A motor pinion and a larger gear stand too far apart to mesh, and this gear bridges them. The pinion has 16 teeth and lies 34 mm away on one side. The larger gear has 90 teeth and lies 71 mm away on the other, in the same line. Both are module 1, 20 degrees, with a profile shift of +0.3; the pinion's teeth are 14 mm wide, the large gear's 12 mm. The gear turns at 923 rpm on a fixed pin, on two 12 × 24 × 6 ball bearings with C3 play, whose outer rings turn with it. There is 14.3 mm between the shim under it and the pin's collar, and the pocket round it is 57 mm across. At peak, each mesh pushes with 600 N and the bearings carry 1,200 N together, in either direction. Grease lubrication. Play to allow: 0.05 mm off this gear's teeth. The maker has no flank grinder. Make 400 a year.

Both centre distances give the same answer: 68 - 16 and 142 - 90 are each 52 teeth. The shift must be -0.3 to keep those distances with mates at +0.3. The tips then measure 53.4 mm, which clears the pocket by 1.8 mm all round.

One flank is driven while the other drives, so every tooth bends both ways in each turn. That calls for 16MnCr5, hobbed and case-hardened.

The gear is 14 mm wide. A bearing seat 6 mm deep enters from each end, and a 2 mm rib of 21 mm bore stays between them as the stop for both outer rings. Those rings turn under a load of fixed direction and would creep in a loose seat, so the seats are ground to 23.98 mm for a tight fit. The body is solid, with 12 mm between seat and tooth roots.

CAD program (CadQuery, mm):

```python
"""Idler."""

import math
import cadquery as cq


def polar(radius, angle):
    return radius * math.cos(math.radians(angle)), radius * math.sin(math.radians(angle))


PRESS = 0.02  # grip of each seat on its bearing's outer ring
LEAD = 0.5
MODULE, PRESSURE_ANGLE, BACKLASH, SHIFT = 1, 20, 0.05, 0.3
IDLER_TEETH = 52
IDLER_BEARING = (12, 24, 6)
IDLER_W = 14
IDLER_RIB_D = 21
IDLER_SEAT_D = IDLER_BEARING[1] - PRESS


def tooth_flank(teeth, shift=0):
    """(radius, angle from the tooth's middle) up one involute flank."""
    pitch, pressure = MODULE * teeth / 2, math.radians(PRESSURE_ANGLE)
    base, involute = pitch * math.cos(pressure), lambda a: math.tan(a) - a
    root = pitch - MODULE * (1.25 - shift)
    tip = pitch + MODULE * (1 + shift)
    thickness = MODULE * (math.pi / 2 + 2 * shift * math.tan(pressure)) - BACKLASH
    angle = lambda r: math.degrees(thickness / (2 * pitch) + involute(pressure) - involute(math.acos(base / r)))
    return [(r, angle(r)) for r in (root, (root + tip) / 2, tip)]


def gear_outline(teeth, shift=0):
    """A tooth stands on +x."""
    flank, step = tooth_flank(teeth, shift), 360 / teeth
    (root, root_angle), (tip, _) = flank[0], flank[-1]
    outline = cq.Workplane("XY").moveTo(*polar(root, -root_angle))
    for k in range(teeth):
        middle = step * k
        rising, falling = [[polar(r, middle + side * a) for r, a in flank] for side in (-1, 1)]
        outline = (
            outline.threePointArc(rising[1], rising[2])
            .threePointArc(polar(tip, middle), falling[2])
            .threePointArc(falling[1], falling[0])
            .threePointArc(polar(root, middle + step / 2), polar(root, middle + step - root_angle))
        )
    return outline.close()


idler = gear_outline(IDLER_TEETH, -SHIFT).extrude(IDLER_W)
for end in (">Z", "<Z"):
    idler = (
        idler.faces(end)
        .workplane(origin=(0, 0, 0))
        .cboreHole(IDLER_RIB_D, IDLER_SEAT_D, IDLER_BEARING[2])
    )

# lead-in of each seat
idler = (
    idler.faces("<Z or >Z")
    .edges(cq.selectors.BoxSelector((-1, -1, -1), (1, 1, IDLER_W + 1)))
    .chamfer(LEAD)
)

result = idler
```
